The closing spring of a trap door has to be tied to the door's sheet. This small part does it, 3,000 times a year.

The door is 0.5 mm thick and has a 3.8 mm hole on its midline. The spring lies behind the door and ends in a hook of 0.9 mm wire, 9.4 mm across outside. It pulls with 10 N when the door is shut and 17 N when it is open. Seen from the door, the direction of pull changes: from 15° above square to the sheet when shut, to about 80° above it, almost along the sheet toward the hinge, when open. The hook must find its place throughout.

The part goes in from the front and must neither pull through nor work loose. It gets wet.

The pull swings through 65°, so the eye for the spring's hook leans 45° up from the door's back, near the middle of that swing. It is a narrow loop, bent at 2.2 mm radius, whose end turns back onto the sheet.

On the front, the same wire winds 1.75 turns, 9.6 mm across outside. That can't follow through a 3.8 mm hole, and it spreads the pull over the sheet round it. A straight 14 mm tail ends the wire.

The wire is 1.1 mm spring steel. If one side of the loop carried the whole 17 N, it would bend with 17 x 2.2 = 37 N·mm in the loop's plane. With the door open, the pull also stands 35° off the loop's lean and, 5.7 mm along the loop from the sheet, bends it over with 17 x sin 35° x 5.7 = 56 N·mm. Together that is √(37² + 56²) = 67 N·mm, and 67 / 0.131 = 511 MPa, which is still low for this material.

The wire bender makes coil and tail and leaves the other end straight. That end is passed through the hole and turned into the eye behind the door. The steel is blackened, and needs oil against rust.

CAD program (CadQuery, mm):

```python
"""Spring keeper, in place on the shut door.

x = 0 is the door's midline, y runs backward from under the hinge and z up from the trap's floor.
The middle of the door's hole is at x = 0, z = 31.
"""

from math import cos, radians, sin
import cadquery as cq

T = 0.5                     # galvanised sheet, plain or pierced
DOOR_BACK = -2.2
SPRING_WIRE, SPRING_D = 0.9, 9.4
KEEPER_D, KEEPER_Z, KEEPER_TAIL, KEEPER_TURNS, KEEPER_PITCH = 1.1, 34.5, 14, 1.75, 1.2
KEEPER_R, KEEPER_EYE, KEEPER_RISE = 2.2, 2.8, 45    # eye behind the door


def sind(angle):
    return sin(radians(angle))


def cosd(angle):
    return cos(radians(angle))


COIL_R = (SPRING_D - SPRING_WIRE) / 2
KEEPER = cq.Plane(origin=(-KEEPER_R / 2, DOOR_BACK - T - KEEPER_D / 2, KEEPER_Z - COIL_R),
                  xDir=(1, 0, 0), normal=(0, -sind(KEEPER_RISE), cosd(KEEPER_RISE)))


def keeper_path():
    # Tail and coil on the door's front, then the eye for the spring's hook behind the door
    front = cq.Plane(origin=KEEPER.origin + cq.Vector(0, -KEEPER_TURNS * KEEPER_PITCH, COIL_R),
                     xDir=(1, 0, 0), normal=(0, 1, 0))
    tail = cq.Workplane(front).moveTo(COIL_R, KEEPER_TAIL).lineTo(COIL_R, 0).wire().val()
    turns = cq.Wire.makeHelix(KEEPER_PITCH, KEEPER_TURNS * KEEPER_PITCH, COIL_R,
                              lefthand=True).moved(front.location)
    eye = (
        cq.Workplane(KEEPER)
        .moveTo(0, 0)
        .threePointArc((KEEPER_R * sind(45), KEEPER_R * (1 - cosd(45))), (KEEPER_R, KEEPER_R))
        .lineTo(KEEPER_R, KEEPER_R + KEEPER_EYE)
        .threePointArc((0, 2 * KEEPER_R + KEEPER_EYE), (-KEEPER_R, KEEPER_R + KEEPER_EYE))
        .lineTo(-KEEPER_R, KEEPER_R)
        .wire()
        .val()
    )
    return cq.Wire.assembleEdges(tail.Edges() + turns.Edges() + eye.Edges())


path = keeper_path()
d = KEEPER_D
start = (KEEPER.origin.x + COIL_R,
         KEEPER.origin.y - KEEPER_TURNS * KEEPER_PITCH,
         KEEPER_Z - KEEPER_TAIL)

result = (
    cq.Workplane("XY", origin=start)
    .circle(d / 2)
    .sweep(cq.Workplane(obj=path), transition="transformed")
)
```
